This part closes one end of an evacuated glass capacitor. It is also the electrical terminal and carries the electrode inside. Heights run outward along the axis from the electrode plate's flat face, z = 0.

- Plate: flat, with a 14 mm bore and a locating recess 32.56 mm in diameter, whose wall rises to z = 1.5.
- Seal: borosilicate glass must grip both faces of a 39 mm diameter edge, from z = 10 to 13. Vacuum is outside this edge, air inside.
- Clamp: 18.5 mm bore, 7 mm wide, anywhere beyond the glass, which ends at z = 19. Nothing may pass z = 36.
- Current: 70 A rms at 7 MHz.
- Loads: 120 N inward from the atmosphere; 100 N sideways at z = 24.5 with the glass held.
- Heat: 450 °C bake; joints to the plate are made hotter, before glassing.
- Quantity: 6,000 a year, with little metal wasted.

At 7 MHz the current uses only about 0.025 mm of copper skin, so the terminal can be hollow. I draw stud, flange and skirt in one from 1.5 mm oxygen-free copper sheet. A bar 39 mm across and 30.5 mm long would weigh 326 g, most of it chips.

The working faces are then turned. The stud comes to 18.5 mm, parallel for 8 mm beyond the glass, with a 1.3 mm wall. The flange is faced for brazing, and a 32.5 mm register enters the plate's recess with 0.03 mm a side.

The skirt flares from the flange to the 39 mm seal. Cooling from the bake, copper shrinks 0.23 mm more than glass across that diameter, so the edge must yield. Its bore is turned to a 1 degree taper, leaving 0.10 mm where it enters the glass and 0.05 mm at the tip. The 100 N push puts 100 / (π × 19.45 × 0.10) = 16 MPa of shear there, which soft copper bears. A 4 mm radius leads from the stud's bore into the flange.

The part in CadQuery (millimetres):

```python
"""End cap."""

from math import copysign, radians, tan
import cadquery as cq

LENGTH = 83  # over two like studs
MID = LENGTH / 2
CYLINDER_H = 16.5
OVERLAP = 13  # 227 pF in the 15 gaps and 23 pF round the free edges
PLATE_T = 1
RIDGE_H = 1.5
CAP_T = 1.5  # dead soft after brazing, it still bears 100 N across the stud
CAP_Z = CYLINDER_H - OVERLAP / 2 + PLATE_T  # from the middle to each flange
CAP_H = MID - CAP_Z
SKIM = 0.2  # turned off the drawn stud, flange and edge
STUD_D, STUD_L = 18.5, 15
STUD_R = 3.5
FLANGE_D = 33
REGISTER_D = 32.5  # turned on the flange's corner, it enters the plate's ridge
ROOT_R = 4  # where the stud leaves the flange
FLANGE_R = 3.5
CONE_H, SEAL_D, SEAL_H = 10, 39, 3  # the skirt flares to the glass, and runs straight within it
SKIRT_H = CONE_H + SEAL_H
EDGE_H, EDGE_T, EDGE_TAPER = 6, 0.05, 1  # feather edge of a Housekeeper seal, 0.1 thick where it leaves the glass
RUN_OUT = 2.5  # its bore runs out in the drawn cone


def skirt_r(z):
    return (FLANGE_D + (SEAL_D - FLANGE_D) * min(z / CONE_H, 1)) / 2


def edge_bore_r(z):
    return skirt_r(z) - EDGE_T - (SKIRT_H - z) * tan(radians(EDGE_TAPER))


CAP_VACUUM_SIDE = [  # as drawn, before turning
    (0, CAP_H - CAP_T, 0),
    (STUD_D / 2 + SKIM - CAP_T, CAP_H - CAP_T, STUD_R - CAP_T),
    (STUD_D / 2 + SKIM - CAP_T, -SKIM, ROOT_R),
    (FLANGE_D / 2 + SKIM, -SKIM, FLANGE_R),
    (edge_bore_r(SKIRT_H) - SKIM + CAP_T, SKIRT_H, 0),
]
SKIRT_OUTSIDE = [(REGISTER_D / 2, 0), (REGISTER_D / 2, RIDGE_H), *((skirt_r(z), z) for z in (RIDGE_H + 0.5, CONE_H, SKIRT_H))]
EDGE_BORE = [*((edge_bore_r(z), z) for z in (SKIRT_H, CONE_H, SKIRT_H - EDGE_H)), (FLANGE_D / 2, SKIRT_H - EDGE_H - RUN_OUT)]


def other_face(face, thickness):
    """The second face of an even wall that lies to the left of the first."""
    ways = [(cq.Vector(b[:2]) - cq.Vector(a[:2])).normalized() for a, b in zip(face, face[1:])]
    other = []
    for (r, z, corner), u, v in zip(face, [ways[0], *ways], [*ways, ways[-1]]):
        mitre = (u + v) * (thickness / (1 + u.dot(v)))
        other.append((r - mitre.y, z + mitre.x, corner and corner - copysign(thickness, u.cross(v).z)))
    return other


def sheet_section(face, thickness):
    """Half section of the wall between two faces."""
    other = other_face(face, thickness)
    outline = [p[:2] for p in (*face, *reversed(other))]
    section = cq.Sketch().polygon([*outline, outline[0]])
    for r, z, corner in (*face[1:-1], *other[1:-1]):
        section = section.reset().vertices(cq.selectors.NearestToPointSelector((r, z, 0))).fillet(corner)
    return section.reset()


cap = cq.Workplane("XZ").placeSketch(sheet_section(CAP_VACUUM_SIDE, CAP_T)).revolve()

# flange, register, skirt and both faces of the feather edge are turned
cap = cap.cut(
    cq.Workplane("XZ")
    .polyline([(0, 0), *SKIRT_OUTSIDE, *EDGE_BORE, (FLANGE_D / 2, SKIRT_H), (SEAL_D, CAP_H), (SEAL_D, -CAP_T), (0, -CAP_T)])
    .close()
    .revolve()
)

# so is the stud, where the clamp grips it
cap = cap.cut(
    cq.Workplane("XZ")
    .moveTo(0, CAP_H)
    .lineTo(STUD_D / 2 - STUD_R, CAP_H)
    .tangentArcPoint((STUD_D / 2, CAP_H - STUD_R), relative=False)
    .lineTo(STUD_D / 2, CAP_H - STUD_L)
    .lineTo(STUD_D / 2 + 1, CAP_H - STUD_L - 1)
    .lineTo(STUD_D / 2 + 1, CAP_H + 1)
    .lineTo(0, CAP_H + 1)
    .close()
    .revolve()
)

result = cap
```
